Above the climbed part of an old-looking ladder, one side runs on alone as a ruin, cracked, broken at the top and showing where two more rungs were lost. Using the ladder's centre line (x), the feet (height) and the plane of the back (depth), it joins the length below on a splay from x = 224 at 2,460 mm to x = 215 at 2,900, with two 8 × 40 mm cross dowels centred at x = 224.8, height 2,625, and x = 214.4, height 2,705, 30.6 and 30.5 mm deep. Two broken rungs hang from its inner face at x = 151, height 2,970, and x = 105, height 3,470, drooping 10 degrees inward. Their tenons are 25.8 × 37.8 mm with 5.9 mm corners and 3 mm root fillets, centred 30.1 and 29.2 mm deep; the shoulders are 53 mm high. Someone may pull 250 N at 500 mm from the rail. The back rests on a beam at 2,850. Nothing may pass 5 m; 12 a year.

The broken rungs have no second support, so their mortises must hold them as cantilevers, with up to 250 × 0.5 = 125 Nm. I cut them 26 × 38 mm right through the oak, tilted 10 degrees, which leaves cheeks of 16 to 17 mm front and back. An 80 mm stretch of rail is squared to each rung as a flat seat for its shoulder.

The length is routed from plank with a flat back and two 8 mm index holes, and thins gently toward the top at about 4,500 mm. Its lower end is the other half of a glued 1 in 9 scarf, with 0.1 mm left for glue on the splay and 0.2 mm at the tips.

The ruin is cut in as well: two empty mortises at 3,970 and 4,490 mm, the last opened by the break, and two V-grooves across the front as cracks. The grooves are only 2 and 4 mm deep, so little section is lost.

The part in FreeCAD (millimetres):

```python
"""Long rail upper."""

import math

import FreeCAD as App
import Part
from FreeCAD import Vector

A, B, C, D, E, F = 705, 1240, 1790, 2380, 2970, 3470
RUNGS = (A, B, C, D, E, F)
SLANT = 10  # rungs e and f droop toward their broken ends
DEPTH, TAPER = 70, 1 / 300  # depth at the foot, and how it thins upward
EDGE_R = 8  # worn edges of the sides
CROOK_R = 200  # blends one hewn facet into the next
LONG = {0: (187, 254), 260: (214, 279), 520: (228, 291), A: (220, 285), 910: (213, 277), B: (244, 313),
        1420: (249, 316), C: (243, 305), 2180: (233, 290), D: (222, 281), 2600: (198, 258), E: (151, 209),
        3130: (137, 193), 3250: (126, 173), F: (105, 159), 3690: (75, 133), 3980: (53, 113), 4180: (31, 95),
        4240: (21, 73), 4370: (-16, 55), 4440: (-10, 39), 4520: (-19, 24)}
BREAK_R = 11  # a break keeps the cutter's radius
LONG_BREAK = [(-40, 4475), (-2, 4500), (50, 4484)]
CRACKS = [(3505, 4, 4), (3360, 2, 15)]
FIFTH = 2940  # rungs up to this height are level, with stout tenons; those above droop, with slim ones
EMPTY = (3970, 4490)  # mortises of the two lost rungs, the last at the break
INDEX = (3130, 4180)
INDEX_D, INDEX_DEEP = 8, 10
SCARF = [(-100, 2460), (224, 2460), (215, 2900), (400, 2900)]
SCARF_GAP = (0.1, 0.2)  # glue line on the splay, and at the tips
DOWELS = (2625, 2705)  # heights of the blind dowels that locate the scarf
DOWEL_D = 8
DOWEL_L = 40
DOWEL_ROOM = 1  # for glue, beyond each end of a dowel
STOUT = (24, 45)  # mortises of a to d
SLIM = (26, 38)  # mortises above them, where a tenon alone carries its rung
SEAT = {STOUT: 110, SLIM: 80}  # length of rail hewn square to a rung, for its shoulder
TENON_R = 6  # tenon edges suit the routed mortise's corners
ROOT_R = 3  # fillet at a tenon's root, and the mortise's lead-in that clears it


def depth(z):
    return DEPTH - TAPER * z


def tenon_of(z):
    return STOUT if z <= FIFTH else SLIM


def slant_of(z):
    return 0 if z <= FIFTH else SLANT


def face_x(z, side):
    """Where the rail's left (0) or right (1) face lies at height z."""
    low, high = max(k for k in LONG if k <= z), min(k for k in LONG if k > z)
    return LONG[low][side] + (LONG[high][side] - LONG[low][side]) * (z - low) / (high - low)


def through(z):
    """Length of the mortise at height z."""
    return (face_x(z, 1) - face_x(z, 0)) / math.cos(math.radians(slant_of(z)))


def mouth(z):
    """The middle of a mortise on the rail's inner face; x runs through the rail."""
    return App.Placement(Vector(face_x(z, 0), -depth(z) / 2, z), App.Rotation(Vector(0, 1, 0), -slant_of(z)))


def rounded_face(points, radius, sharp):
    """A face in the XZ plane, with every corner rounded except the sharp ones."""
    corners = [Vector(x, 0, z) for x, z in points]
    bends = []  # start, middle and end of the arc at each corner
    for i, corner in enumerate(corners):
        if points[i] in sharp:
            bends.append((corner, None, corner))
            continue
        back = (corners[i - 1] - corner).normalize()
        ahead = (corners[(i + 1) % len(corners)] - corner).normalize()
        half = back.getAngle(ahead) / 2
        reach = radius / math.tan(half)
        inward = (back + ahead).normalize()
        middle = corner + inward * (radius / math.sin(half) - radius)
        bends.append((corner + back * reach, middle, corner + ahead * reach))

    edges = []
    for i, (start, middle, end) in enumerate(bends):
        edges.append(Part.LineSegment(bends[i - 1][2], start).toShape())
        if middle is not None:
            edges.append(Part.Arc(start, middle, end).toShape())
    return Part.Face(Part.Wire(edges))


def rail_plan():
    """The crooked outline, with a straight seat at each rung."""
    sides = [], []
    for z, row in LONG.items():
        if z in RUNGS:
            seat = SEAT[tenon_of(z)]
            for side, x in zip(sides, (0, through(z))):
                for up in (-seat / 2, seat / 2):
                    end = mouth(z).multVec(Vector(x, 0, up))
                    side.append((end.x, end.z))
        else:
            for side, x in zip(sides, row):
                side.append((x, z))
    left, right = sides
    outline = [*left, *reversed(right)]
    return rounded_face(outline, CROOK_R, (left[0], left[-1], right[0], right[-1]))


def beyond(points, way):
    """All that lies past a line of points, up or down by way."""
    first, last = points[0], points[-1]
    far = [(last[0], last[1] + way), (first[0], first[1] + way)]
    waste = rounded_face([*points, *far], BREAK_R, (first, last, *far))
    return waste.translated(Vector(0, -2 * DEPTH, 0)).extrude(Vector(0, 4 * DEPTH, 0))


def rounded(width, height, radius, end=2 * DEPTH):
    """A long bar on the x axis, with rounded edges, that stops at x = end."""
    length = 4 * DEPTH
    bar = Part.makeBox(length, width, height, Vector(end - length, -width / 2, -height / 2))
    return bar.makeFillet(radius, [e for e in bar.Edges if e.BoundBox.XLength > length / 2])


def middle_x(z):
    return (face_x(z, 0) + face_x(z, 1)) / 2


def crack_place(z, slant):
    return App.Placement(Vector(middle_x(z), -depth(z), z), App.Rotation(Vector(0, 1, 0), -slant))


top = max(LONG)

# the rail, thinning upward, with worn edges
thinning = Part.Face(Part.makePolygon([
    Vector(-top, -depth(-1), -1),
    Vector(-top, -depth(top + 1), top + 1),
    Vector(-top, -2 * DEPTH, top + 1),
    Vector(-top, -2 * DEPTH, -1),
    Vector(-top, -depth(-1), -1),
])).extrude(Vector(2 * top, 0, 0))
rail = rail_plan().extrude(Vector(0, -(DEPTH + 1), 0)).cut(thinning)
worn = [e for e in rail.Edges if e.BoundBox.ZLength > 1]  # all that run up the rail
rail = rail.makeFillet(EDGE_R, worn)

# the scarf and the break
rail = rail.cut(beyond(SCARF, -top).translated(Vector(-SCARF_GAP[0], 0, SCARF_GAP[1])))
rail = rail.cut(beyond(LONG_BREAK, top))

for z in (E, F, *EMPTY):
    width, height = tenon_of(z)
    mortise = rounded(width, height, TENON_R)
    mortise.Placement = mouth(z)
    rail = rail.cut(mortise)
    if z in RUNGS:  # lead-in
        wider = 2 * (ROOT_R + 1)
        lead_in = rounded(width + wider, height + wider, TENON_R + ROOT_R + 1, ROOT_R + 1)
        lead_in = lead_in.makeChamfer(ROOT_R + 2, [e for e in lead_in.Edges if e.BoundBox.XMin > 0])
        lead_in.Placement = mouth(z)
        rail = rail.cut(lead_in)

for z in INDEX:
    rail = rail.cut(
        Part.makeCylinder(INDEX_D / 2, 2 * INDEX_DEEP, Vector(middle_x(z), -INDEX_DEEP, z), Vector(0, 1, 0))
    )

for z in DOWELS:
    reach = DOWEL_L / 2 + DOWEL_ROOM
    rail = rail.cut(
        Part.makeCylinder(DOWEL_D / 2, 2 * reach, Vector(middle_x(z) - reach, -depth(z) / 2, z), Vector(1, 0, 0))
    )

for z, deep, slant in CRACKS:
    crack = Part.Face(Part.makePolygon([
        Vector(-DEPTH, deep, 0),
        Vector(-DEPTH, 0, deep),
        Vector(-DEPTH, -deep, 0),
        Vector(-DEPTH, 0, -deep),
        Vector(-DEPTH, deep, 0),
    ])).extrude(Vector(2 * DEPTH, 0, 0))
    crack.Placement = crack_place(z, slant)
    rail = rail.cut(crack)

result = rail
Part.show(result)
```
